Behind the last twin wheels of a trailer, a guard must keep mud and stones off the rear panel and its lamps. Heights are above the road; widths are from the trailer's centre line.

- The twin tyres span 778 to 1,370 mm and are 1,012 mm high.
- The guard is fixed to the flat front face of a cross-frame, 250 mm behind the tyres. The frame's lower edge rises in a straight line from 720 mm high at 605 mm out to 892 mm high at 1,412 mm out.
- The main beam's flange ends 690 mm out. The side beam's underside is 880 mm high and starts 1,400 mm out.
- A lashing winch hangs under the side beam, above the guard's outer edge. It reaches in to 1,375 mm out and down to 773 mm high.
- Cover both tyres' full width, down to 500 mm or lower.
- It meets thrown stones, pressure washing and constant shaking.
- 400 a year, for left and right.

Stones dent a guard but do not load it much, so 3 mm S235 sheet is enough if its edges are stiff. It is laser-cut and folded on a press brake.

The sheet is 740 mm wide, which covers the 592 mm of tyre with 50 mm or more to spare on each side, and reaches down to 470 mm. Both upright edges are folded 55 mm toward the tyre. The folds stiffen the sheet against shaking and catch spray that would escape sideways.

Above 765 mm the sheet narrows to a flat tongue 560 mm wide, without folds, that runs up to 940 mm. The tongue laps the cross-frame by at least 55 mm even at its outer corner, where the frame's edge is highest, and gives a long weld. The narrowing also keeps the guard clear of the side beam and of the winch, which ends 8 mm above the sheet's shoulders. The shape is symmetrical, so one part serves both sides.

The model, in FreeCAD:

```python
"""Rear mud guard.

x runs forward from the front face of the cross-frame, and z up from the road.
y = 0 is the guard's middle, which lies 1,090 mm from the trailer's centre line.
"""

import FreeCAD as App
import Part
from FreeCAD import Vector

SHEET = 3
SHEET_R = 4
GUARD_W = 740
GUARD_Z = 470

shoulder = 765


def rounded_block(x, width, radius):
    """Block from x to the front edge, with its two upright rear edges rounded."""
    block = Part.makeBox(55 - x, width, shoulder - GUARD_Z, Vector(x, -width / 2, GUARD_Z))
    rear_edges = [
        e for e in block.Edges
        if all(abs(v.X - x) < 1e-6 for v in e.Vertexes)
        and abs(e.Vertexes[0].Z - e.Vertexes[-1].Z) > 1e-6
    ]
    return block.makeFillet(radius, rear_edges)


inside = rounded_block(SHEET, GUARD_W - 2 * SHEET, SHEET_R)

channel = rounded_block(0, GUARD_W, SHEET_R + SHEET).cut(inside)

panel_w = 2 * (GUARD_W / 2 - 90)
panel = Part.makeBox(SHEET, panel_w, 940 - shoulder, Vector(0, -panel_w / 2, shoulder))

result = channel.fuse(panel).removeSplitter()
Part.show(result)
```
